Design the box behind a welding robot's base in which the supply cables fan out. Take the base's rear face as x = 0, its middle as y = 0 and the floor as z = 0.

- Base: flat face with a 1 mm rubber gasket, squeezed to 0.85. M6 threads at y ±80, z 24 and 108. The cable duct opens from y −72 to 72 and z 22 to 116, corners R10.
- Lid: a tray that slips over your open edge, 216.4 × 150.4 mm inside, centred on z = 83. Its inner face is at x = 76 and carries 8 mm of foam, to be squeezed 2 to 3 mm. M4 screws come through its sides at x = 63.5, z 40 and 126.

Lid and connectors weigh about 2 kg. The box needs an M6 earth point and must keep out splashes and dust (IP54). Yearly need: 300.

Base and lid set the envelope, so what is left is how to make a stiff, tight tray without tooling. At 300 a year I laser cut it from 2 mm DC01 and fold up four walls, with inside radii of 2 mm.

It measures 215 × 149 mm outside, which leaves the lid 0.7 mm a side, or about 0.5 mm when coated. A closer fit of 0.2 mm a side is too little: powder coat on both, about 0.08 mm a face, takes 0.16 mm of it, and folding holds the width only to about ±0.3 mm, so many lids wouldn't go on. The box is 69.65 mm deep, so on its gasket the edge comes to x = 70.5 and presses 2.5 mm into the foam. The walls meet at the corners with 0.4 mm left, and at the foot of each corner, where the two bends end, a hole nearly 3 mm wide stays open. Seam sealer can fill both, if it is pressed well into the holes; no welding is needed.

The back has the duct's opening and four 6.6 mm holes for the M6 screws. Two millimetres of sheet is too thin for M4 threads, so the side walls have 5.4 mm holes for clinch nuts. One more 6.6 mm hole in the roof takes the earth screw. The sheet is powder coated, and left bare round that hole.

The part in CadQuery (millimetres):

```python
"""Connector box. Here the base's rear face is x = 240; y and z are the brief's."""

import cadquery as cq

GASKET = 0.85  # 1 mm NBR, as it is squeezed
CLEARANCE = {3: 3.4, 4: 4.5, 5: 5.5, 6: 6.6, 8: 9, 10: 11}

DRUM_FLOOR = 18
DUCT_END, DUCT_WIDE, DUCT_TOP, DUCT_WALL = 240, 176, 126, 14
SHEET, CLINCH_HOLE = 2, {4: 5.4, 6: 8.7}
BOX_WIDE = 215
BOX_LOW = 8.5
BOX_HIGH = 157.5
BOX_END = 310.5
BOX_BACK = DUCT_END + GASKET


def channel(plane, wide, long, deep, ears):
    """A floor with two walls, bent with an inside radius of one thickness; the walls are longer than the floor by an ear at each end."""
    half, bend = wide / 2, 2 * SHEET
    floor = (
        cq.Workplane(plane)
        .moveTo(half, deep)
        .vLineTo(bend)
        .tangentArcPoint((-bend, -bend))
        .hLineTo(bend - half)
        .tangentArcPoint((-bend, bend))
        .vLineTo(deep)
        .hLine(SHEET)
        .vLineTo(bend)
        .tangentArcPoint((SHEET, -SHEET))
        .hLineTo(half - bend)
        .tangentArcPoint((SHEET, SHEET))
        .vLineTo(deep)
        .close()
        .extrude(long / 2, both=True)
    )
    walls = (
        cq.Workplane(plane)
        .pushPoints([(side * (half - SHEET / 2), (deep + bend) / 2) for side in (-1, 1)])
        .rect(SHEET, deep - bend)
        .extrude(long / 2 + ears, both=True)
    )
    return floor.union(walls)


def pan(centre, wide, high, deep):
    """A tray with its outer face square to x, open towards +x."""
    # Its walls close to 0.4 at the corners, with a hole nearly 3 wide at the foot of each; seam sealer, which isn't drawn, fills both
    ears = SHEET - 0.3
    sides = channel(cq.Plane(centre, (0, 1, 0), (0, 0, -1)), wide, high - 4 * SHEET, deep, ears)
    ends = channel(cq.Plane(centre, (0, 0, 1), (0, 1, 0)), high, wide - 4 * SHEET, deep, ears)
    return sides.union(ends)


box = pan((BOX_BACK, 0, (BOX_LOW + BOX_HIGH) / 2), BOX_WIDE, BOX_HIGH - BOX_LOW, BOX_END - BOX_BACK)

mouth_low, mouth_high = DRUM_FLOOR + 4, DUCT_TOP - 10
duct_mouth = (
    cq.Workplane("YZ", origin=(BOX_BACK, 0, (mouth_low + mouth_high) / 2))
    .rect(DUCT_WIDE - 2 * (DUCT_WALL + 2), mouth_high - mouth_low)
    .extrude(SHEET)
    .edges("|X")
    .fillet(10)
)

box_bolts = (
    cq.Workplane("YZ", origin=(BOX_BACK, 0, 66))
    .rarray(DUCT_WIDE - DUCT_WALL - 2, 84, 2, 2)
    .circle(CLEARANCE[6] / 2)
    .extrude(SHEET)
)

# it earths the box, which is left bare round it
bond_bolt = cq.Workplane("XY", origin=(280, -42, BOX_HIGH)).circle(CLEARANCE[6] / 2).extrude(-SHEET)

lid_bolts = (
    cq.Workplane("XZ")
    .pushPoints([(BOX_END - 7, z) for z in (40, 126)])
    .circle(CLINCH_HOLE[4] / 2)
    .extrude(BOX_WIDE, both=True)
)

result = box.cut(duct_mouth).cut(box_bolts).cut(bond_bolt).cut(lid_bolts)
```
